In our bench microscope the coarse focus knobs turn a cross shaft, which lifts the stage by a rack. Distances are from the middle of the rack.

1. The rack has module 0.5 and is 14 mm wide. Its pitch line lies 4 mm from the shaft's axis.
2. Bushes with 6.5 mm bores support the shaft from 35 to 59.15 mm on each side.
3. The right knob's hub has a 6 mm bore, 4 mm long, and starts at 59.2 mm. It is fixed for good.
4. The left hub, also bored 6 mm, covers 59.2 to 70.2 mm. It is slid up to its bush to set the end float, then clamped.
5. A 3 mm fine focus shaft runs through the whole length and turns separately.
6. The shaft enters from the right through 12 mm holes in the frame.
7. A user may heave with 1 N m when the stage is at its stop.

2,000 are needed a year.

A second shaft runs inside this one, so it is a tube with the pinion cut from the same piece. A 3.2 mm hole 133 mm long would wander in drilling, so the shaft is turned from stainless 303 tube and the teeth are hobbed.

The rack's 4 mm pitch radius at module 0.5 gives 16 teeth. They are 16 mm wide, 1 mm more than the rack on each side, and at 9 mm across they pass the frame's holes.

The 1 N m heave puts 1,000 / 4 = 250 N on the teeth, or about 250 / (14 x 0.5 x 0.3) = 119 MPa. Between bushes 70 mm apart it also bends the shaft: 250 x 70 / 4 / 28.7 mm³ = 152 MPa at the tooth roots. Stainless 303 carries both.

The journals are 6.46 mm, 0.04 mm under the bushes. The right seat is 6.05 mm and knurled, to be pressed into its hub. The left seat is a smooth 5.97 mm and starts 1 mm further in than the hub, so the hub can slide to set the float.

CAD program (build123d, mm):

```python
"""Pinion shaft."""

from functools import cache
from math import acos, cos, pi, radians, sin, tan
from build123d import *

FOCUS_GEAR = (0.5, 16)  # module and teeth: 25 mm a turn
HUB_X = 59.2
HUB_T = 4
PINION_W = 16
HUB_BOSS = 11


def polygon(points, r=0):
    with BuildSketch() as sketch:
        Polygon(*points, align=None)
        if r:
            fillet(sketch.vertices(), r)
    return sketch.sketch


def prism(outline, z0, z1, plane=Plane.XY, taper=0, mode=Mode.ADD):
    """Extrudes a sketch, or the polygon through some points, from z0 to z1 over the plane."""
    sketch = polygon(outline) if isinstance(outline, list) else outline
    return extrude(plane.offset(z0) * sketch, abs(z1 - z0), plane.z_dir * (1 if z1 > z0 else -1), taper=taper, mode=mode)


def disc(d, at=(0, 0)):
    with BuildSketch() as sketch, Locations(at):
        Circle(d / 2)
    return sketch.sketch


@cache
def turned(*profile, edge=0.2):
    """A round piece from (diameter, z) or (diameter, z, radius) points; its square outer edges are broken."""
    points = [Vector(p[0] / 2, p[1]) for p in profile]
    face = polygon(points).face()

    def square(k):
        a, b = points[k - 1] - points[k], points[(k + 1) % len(points)] - points[k]
        return (a + b).X < 0 and abs(a.dot(b)) < 1e-6 and min(a.length, b.length) > 2.6 * edge and face.is_inside(points[k] + (a.normalized() + b.normalized()) / 50)

    with BuildPart() as piece:
        with BuildSketch(Plane.XZ) as section:
            add(face)
            corners = [section.vertices().sort_by_distance(p)[0] for k, p in enumerate(points) if edge and len(profile[k]) == 2 and square(k)]
            if corners:
                chamfer(corners, edge)
            for d, z, radius in (p for p in profile if len(p) == 3):
                fillet(section.vertices().sort_by_distance((d / 2, z))[0], radius)
        revolve(axis=Axis.Z)
    return piece.part


def gear(module, teeth, inner=False):
    """Involute teeth at 20 degrees with 0.04 of backlash; the first lies on +X. inner: the opening of a ring gear."""
    pitch = module * teeth / 2
    base, root, tip = pitch * cos(radians(20)), pitch - (0.7 if inner else 1.25) * module, pitch + (1.25 if inner else 1) * module

    def point(r, k, side):
        roll = acos(min(base / r, 1))
        angle = 2 * pi * k / teeth + side * ((pi * module / 4 + (0.02 if inner else -0.02)) / pitch + tan(radians(20)) - radians(20) - tan(roll) + roll)
        return r * cos(angle), r * sin(angle)

    radii = sorted({root, max(base, root), pitch, tip})
    return polygon([point(r, k, side) for k in range(teeth) for side in (-1, 1) for r in radii[::-side]])


right, left = HUB_X + HUB_T, -HUB_X - HUB_BOSS
with BuildPart() as shaft:
    prism(gear(*FOCUS_GEAR) - disc(3.2), -PINION_W / 2, PINION_W / 2)
    add(turned((6.46, HUB_X), (6.05, HUB_X), (6.05, right), (3.2, right), (3.2, left), (5.97, left), (5.97, 1 - HUB_X), (6.46, 1 - HUB_X)))

result = shaft.part
```
